Swinging wheel arm and gear case for the right side of a cleaning robot, 2,000 a year. Datum: wheel axis, y ahead, z up; x from the robot's centre line.

- Wheel: middle at x 200, inner edge at x 188; toward the arm it is hollow, 40 wide round the axis as far as x 209; 128 N at the tyre, 6 N m peak.
- Two 6001 bearings (12 × 28 × 8) at x 180 and 192, then a 30 × 5 shaft seal.
- Final gear: 87 over the teeth, x 171 to 179.
- Layshaft at (42.8, 27.8): wheel of 70 over the teeth from x 162.5; bush 10 × 5 from x 180.
- Motor pinion, 15 over the teeth, at (80, 44.4).
- Pivot pin 7.94 at (80, 0); fixed stop pin, same size, at (104, 0). The arm swings 17° down.
- A steel beam from x 183.3 to 185.3 stops the upward swing, 17.7 above the wheel axis. Below that it is open round the axis, and it has a slot, 18 wide, along the layshaft's path.
- A cover closes the case at x 162; four 2.9 screws at (−20.9, 44.9), (−46.5, −16.9), (52, −19), (94, 21).
- Grease inside for life; wet grit outside.

The arm has to hold gears in mesh, keep grease in and carry a wheel. A closed, ribless shell in glass-filled nylon does all three in one moulding: it is stiff, and grease doesn't attack it.

The case is 21 mm deep, with walls of 2.3 mm and a back of 3 mm. It follows the gears and leaves about 1.4 mm round the final one. It ends 0.3 mm short of the beam.

From the back a boss of 35.4 mm reaches out to x 205, into the wheel. The tyre's load lies 4 mm outside the outer bearing's middle, which therefore takes 128 × 16 / 12 = 171 N. Moulded seats would not be round enough, so both are cored and then bored to 27.96 mm, a light press. A ring between them sets their places. The boss's top also meets the beam as the upward stop.

Pivot and stop pins run in long sleeves. The stop's is a short slot, whose end limits the drop to 17°.

The part in OpenSCAD (millimetres):

```openscad
// Right arm. Here z runs up from the floor, 65 below the wheel axis; x and y are the brief's.

$fn = 180;
eps = 0.01;

DRAFT = 1;
PIN_DRAFT = 0.6;
SKIN = 2.5;
WHEEL_D = 130;
AXLE = [0, WHEEL_D / 2];
ARM_LENGTH = 80;
STOP_ARM = 24;
ARM_DROP = 17;
PINION_TEETH = 17;
GEAR_TEETH = 85;
FIRST_MODULE = 0.8;
FINAL_MODULE = 1;
LAY_ANGLE = 33;
MOTOR_ANGLE = 24;
CASE_X = 162;
BEARING_X = 180;
CASE_END = 183;
HUB_X = 200;
PIN_D = 8;
AXLE_BOSS_D = 35.4;
SCREW_D = 2.9;
PILOT_D = 2.4;

function polar(r, degrees, about = [0, 0]) = about + r * [cos(degrees), sin(degrees)];

PIVOT = polar(ARM_LENGTH, 0, AXLE);
LAYSHAFT = polar(FINAL_MODULE * (PINION_TEETH + GEAR_TEETH) / 2, LAY_ANGLE, AXLE);
WHEEL_MOTOR = polar(FIRST_MODULE * (PINION_TEETH + GEAR_TEETH) / 2, MOTOR_ANGLE, LAYSHAFT);
WALL_SCREWS = [polar(49.5, 115, AXLE), polar(49.5, 200, AXLE)];
INNER_SCREWS = [[52, 46], [94, 86]];

// Outlines are lists of circles (centre, radius) with a belt round them.
function disc(d, at) = [[at, d / 2]];

function slot(a, b, w) = [[a, w / 2], [b, w / 2]];

function case_outline(inset = 0) = [
    [AXLE, 47.5 - inset],
    [polar(STOP_ARM, -ARM_DROP / 2, PIVOT), 15 - inset],
    [WHEEL_MOTOR, 22 - inset],
    [LAYSHAFT, 38.8 - inset]
];

// The arm drops until the stop pin meets this slot's end; upward, its bearing boss meets the beam first.
function stop_slot(w) =
    slot(polar(STOP_ARM, 1, PIVOT), polar(STOP_ARM, 0.7 - ARM_DROP, PIVOT), w);

// tight seats of two 6001 bearings, and the seal's: diameter, from, to
BORED_SEATS = [[27.96, 0, 8], [27.96, 12, 20], [30, 20, 25]];

SEATS = [
    [0, -eps], [14.6, -eps], [14.6, 0], [13.7, 1.2], [13.6, 8], [13.1, 8], [13, 10],
    [13.1, 12], [13.6, 12], [13.7, 18.8], [14.5, 20], [14.6, 20], [14.7, 23.8],
    [15.5, 25], [15.5, 25 + eps], [0, 25 + eps]
];

// An outline from height z0 to z1, narrowing by the taper;
// before and after lengthen it beyond z0 and z1 along the same slope.
module prism(outline, z0, z1, taper = 0, before = 0, after = 0) {
    length = abs(z1 - z0);
    hull()
        for (c = outline)
            translate([c[0][0], c[0][1], z0])
                mirror([0, 0, z1 < z0 ? 1 : 0])
                    translate([0, 0, -before])
                        cylinder(
                            h = before + length + after,
                            r1 = c[1] + before * tan(taper),
                            r2 = c[1] - (length + after) * tan(taper)
                        );
}

module shell() {
    difference() {
        union() {
            prism(case_outline(), CASE_X, CASE_END, DRAFT);
            for (p = WALL_SCREWS)
                prism(disc(6.8, p), CASE_X, CASE_END - 3, DRAFT);
        }
        prism(case_outline(SKIN - 0.2), CASE_X, BEARING_X, DRAFT, before = eps);
    }
}

// seats for two 6001 bearings and the seal
module bearing_seats() {
    translate([AXLE[0], AXLE[1], BEARING_X]) {
        rotate_extrude() polygon(SEATS);
        for (s = BORED_SEATS)
            translate([0, 0, s[1]]) cylinder(h = s[2] - s[1], d = s[0]);
    }
}

// The case of both gear stages, which are packed for life with a synthetic grease for plastics.
// Drawn in (y, z) with height x.
module right_arm() {
    rotate([90, 0, 90])
        difference() {
            union() {
                shell();

                // bosses for thread-forming screws
                for (p = INNER_SCREWS)
                    prism(disc(2 * SCREW_D + 0.6, p), CASE_X, BEARING_X, -DRAFT, after = eps);

                // sleeves for pivot and stop pin
                for (outline = [disc(13, PIVOT), stop_slot(13.4)])
                    prism(outline, CASE_X, BEARING_X, -DRAFT, after = eps);

                // bosses round the bearings and the layshaft's bush
                prism(disc(AXLE_BOSS_D, AXLE), CASE_END, HUB_X + 5, DRAFT, before = eps);
                prism(disc(15, LAYSHAFT), CASE_END, CASE_END + 4.3, DRAFT, before = eps);
            }

            // pilot holes
            for (p = INNER_SCREWS)
                prism(disc(PILOT_D, p), CASE_X, BEARING_X, PIN_DRAFT, before = eps);
            for (p = WALL_SCREWS)
                prism(disc(PILOT_D, p), CASE_X, CASE_END - 5, PIN_DRAFT, before = eps);

            // pivot and stop pin
            for (outline = [disc(PIN_D + 0.15, PIVOT), stop_slot(PIN_D + 0.6)])
                prism(outline, CASE_END, CASE_X, -PIN_DRAFT, before = eps, after = eps);

            bearing_seats();

            // layshaft's bush
            prism(disc(9.92, LAYSHAFT), BEARING_X, BEARING_X + 5, before = eps);
            prism(disc(7, LAYSHAFT), BEARING_X, BEARING_X + 5.6, before = eps);
        }
}

right_arm();
```
